- Keeps one end of a 9 kg battery from shifting in the floor tray of a mobile robot. A second stop does the same at the other end.
- Datum: the battery's middle, on the tray's floor. The battery measures 260 x 168 x 175 high and is lowered in from above.
- Foam pads, 25 square and 10 thick, touch the battery on its end and on both sides. They should be squeezed to 7. Their middles lie 25 above the floor and 25 in from the battery's corners.
- The tray is 3 mm S235 steel. Its side walls stand 95 either side of the datum; along the tray, 155 is free.
- Load: 90 N in any level direction (1 g).
- Dry, indoors.
- 200 a year.

The battery has to be held on three faces at each end, so one strip folded into a U does the work of three brackets. It is laser-cut from 3 mm S235, the same as the tray, and so welds to it easily.

The inner faces stand 7 mm off the battery, which squeezes each pad from 10 to 7. Outside, 1 mm is left to each side wall. The strip is 40 high, because the pads reach up to 37.5. The legs run back to 88.5 from the battery's middle, 4 mm past the pads.

With 90 N acting 25 mm up, and only the 25 mm of sheet behind one pad working, the stress at the floor is 90 x 25 / 37.5 = 60 MPa. Mild steel yields at 235. The open top lets the battery drop straight in.

The model, in CadQuery:

```python
"""Battery stop. A fence round one end of the base battery's foot, drawn about the battery's middle."""

import cadquery as cq

SHEET = 3
MAT_T = 7
BATTERY = (260, 168, 175)
BATTERY_STOP_H, BATTERY_STOP_LEG = 40, 50

x, y = (size / 2 + MAT_T + SHEET / 2 for size in BATTERY[:2])

# the inside radius is one thickness
inside = (
    cq.Workplane("XY", origin=(x - BATTERY_STOP_LEG, 0, 0))
    .box(BATTERY_STOP_LEG - SHEET / 2, 2 * y - SHEET, BATTERY_STOP_H, centered=(False, True, False))
    .edges("|Z and >X")
    .fillet(SHEET)
)
stop = (
    cq.Workplane("XY", origin=(x - BATTERY_STOP_LEG, 0, 0))
    .box(BATTERY_STOP_LEG + SHEET / 2, 2 * y + SHEET, BATTERY_STOP_H, centered=(False, True, False))
    .edges("|Z and >X")
    .fillet(2 * SHEET)
    .cut(inside)
)

result = stop
```
